A parallel gripper has two of these at the ends of its links, 100 a year. Take the inner link's pin as the datum, with x toward the tip and y outward, away from the part being gripped.

The inner link's Ø4 pin is at 0, 0 and the outer link's at −23, +14. Both pins are pressed into pairs of link plates whose inner faces are 16 mm apart. The links swing about these pins while the tip stays parallel. A rubber pad, 32 × 15.6 × 2 mm, is bonded to the gripping side from x = 7 to 39.

The pads press with up to 120 N, at worst right at the pad's far end. The tip goes down between housings that stand 20 mm apart, so from x = 6 outward keep it under 15 mm thick, pad included. Operators touch it.

Slimness and smooth pivots are what count. I mill it from 6061-T6: light on the end of a link, and strong enough.

The finger is 10 mm wide in y and 41 mm long. With the pad it measures 12 mm, which passes between the housings. The worst bending is at the inner pin hole: 120 N × 39 mm on a 15.6 × 10 mm section less the hole gives 19 MPa, far below yield.

A heel of the same 10 mm width runs back to the outer pin. Its inner corner has a 6 mm radius, so the load turns without a notch.

The thickness of 15.6 mm leaves 0.2 mm to each link plate. Both holes are reamed to 4.05 mm, since more play would show as wobble at the tip. The end corners are rounded 2 mm for hands and housings, and the part is painted black with both holes plugged: a coat of 0.03 mm would already take up their play.

Rounded end corners alone would leave the edges round both flat sides sharp, and operators touch them. So these edges have a 0.5 mm chamfer, except on the gripping side from x = 7 to 39: there the pad covers the edges, and its 15.6 mm need the full width of the face to bond to.

CAD program (OpenSCAD, mm):

```openscad
// Fingertip.

$fn = 96;

RUN = 0.05;  // play of a pivot
HAND_BREAK = 0.5;  // broken edge, where hands meet it
INNER_PIVOT = [10, 156];
OUTER_PIVOT = [24, 133];
LINK_Y = 8;
SIDE_PLAY = 0.2;
LINK_PIN = [4, 22];
TIP_LENGTH = 41;
TIP_HALF = 5;
PAD_START = 7;
CORNER_R = 2;
CROOK_R = 6;
EPS = 0.01;

CORE = 2 * (LINK_Y - SIDE_PLAY);  // thickness of what lies between the link plates
HEEL = [OUTER_PIVOT[1] - INNER_PIVOT[1], OUTER_PIVOT[0] - INNER_PIVOT[0]];  // the outer link's pin in the fingertip
HEEL_ANGLE = atan2(HEEL[1], HEEL[0]);

// A disc with both rims broken.
module disc(r) {
    cylinder(h = CORE - 2 * HAND_BREAK, r = r, center = true);
    cylinder(h = CORE, r = r - HAND_BREAK, center = true);
    for (side = [0, 1])
        mirror([0, 0, side])
            translate([0, 0, CORE / 2 - HAND_BREAK])
                cylinder(h = HAND_BREAK, r1 = r, r2 = r - HAND_BREAK);
}

module heel() {
    rotate(HEEL_ANGLE)
        hull()
            for (x = [0, norm(HEEL)])
                translate([x, 0, 0])
                    disc(TIP_HALF);
}

module finger() {
    hull() {
        disc(TIP_HALF);
        for (y = [-1, 1] * (TIP_HALF - CORNER_R))
            translate([TIP_LENGTH - CORNER_R, y, 0])
                disc(CORNER_R);
    }
}

// The rounded inner corner between heel and finger, with its rims broken.
module crook() {
    y = TIP_HALF + CROOK_R;
    x = y / tan(HEEL_ANGLE / 2);
    difference() {
        linear_extrude(CORE, center = true)
            polygon([[0, 0], [x, 0], [x, y], x * [cos(HEEL_ANGLE), sin(HEEL_ANGLE)]]);
        translate([x, y, 0]) {
            cylinder(h = CORE, r = CROOK_R, center = true);
            for (side = [0, 1])
                mirror([0, 0, side])
                    translate([0, 0, CORE / 2 - HAND_BREAK])
                        cylinder(h = HAND_BREAK + EPS, r1 = CROOK_R, r2 = CROOK_R + HAND_BREAK + EPS);
        }
    }
}

module fingertip_holes() {
    for (place = [[0, 0], HEEL])
        translate(place)
            cylinder(h = CORE + 2 * EPS, d = LINK_PIN[0] + RUN, center = true);
}

difference() {
    union() {
        heel();
        finger();
        crook();
        // under the pad the face keeps its full width
        translate([PAD_START, -TIP_HALF, -CORE / 2])
            cube([TIP_LENGTH - PAD_START - CORNER_R, 2 * HAND_BREAK, CORE]);
    }
    fingertip_holes();
}
```
